This part tops the leg of a gantry robot, where the beam is set down and joined on site.

Requirements, measured from the leg's axis:

- The leg is a hollow section, 400 mm along the beam, 300 mm across, with a 10 mm wall.
- The beam's mating plate is 420 mm square and 20 mm thick. It has six clearance holes for M16 x 40 screws, put in from above: at 0 and ±150 mm along the beam, and ±180 mm across it.
- A 20 mm supply cable rises inside the leg into the beam. It must be possible to guide it by hand.
- When the carriage runs into its end stop, the joint sees about 6 kNm along the beam.
- 30 a year, for indoor use.

An M16 x 40 screw has 20 mm left after the mating plate, too little for a stout flange with a nut below it. So the flange takes the threads itself. I make it 20 mm thick, and the screw engages over 1.25 diameters.

The stop's 6 kNm over 300 mm between the outer rows is 20 kN, or 10 kN for each of two screws, which is little for M16. All six holes lie outside the leg's 300 mm width, clear of the tube.

At 420 mm square the plate matches its mate and stands at least 10 mm proud of the leg all round, enough for a fillet weld. A 100 mm hole in the middle lets the cable through, and a hand with it.

It is laser-cut from S235, tapped, welded on and painted. Corners are rounded 10 mm and the large edges broken 0.4.

The part in CadQuery (millimetres):

```python
"""Leg flange. The origin lies on the leg's axis at the top of the beam, 420 above this plate's top face; X runs along the beam."""

import cadquery as cq

PLATE = 20  # base plates, flanges and carriage plates
EDGE_BREAK = 0.4  # ground on large plates, round openings that take a hand, and on the free ends of sections; small pieces are tumbled
BEAM = (300, 400, 10)
LEG_FLANGE = (420, 420)
LEG_SCREWS = (16, [(x, y) for x in (-150, 0, 150) for y in (-180, 180)])
SERVICE_HOLE = (100, 1890)

flange = (
    cq.Workplane("XY", origin=(0, 0, -BEAM[1] - 2 * PLATE))
    .rect(*LEG_FLANGE)
    .extrude(PLATE)
    .edges("|Z")
    .fillet(10)
    .faces(">Z")
    .workplane()
    .hole(SERVICE_HOLE[0])
)

# Chamfers the plate's cut edges on both faces.
flange = flange.faces("<Z or >Z").edges().chamfer(EDGE_BREAK)

# Tapped holes for the leg screws, which run on past their tips.
flange = flange.faces(">Z").workplane().pushPoints(LEG_SCREWS[1]).hole(LEG_SCREWS[0])

result = flange
```
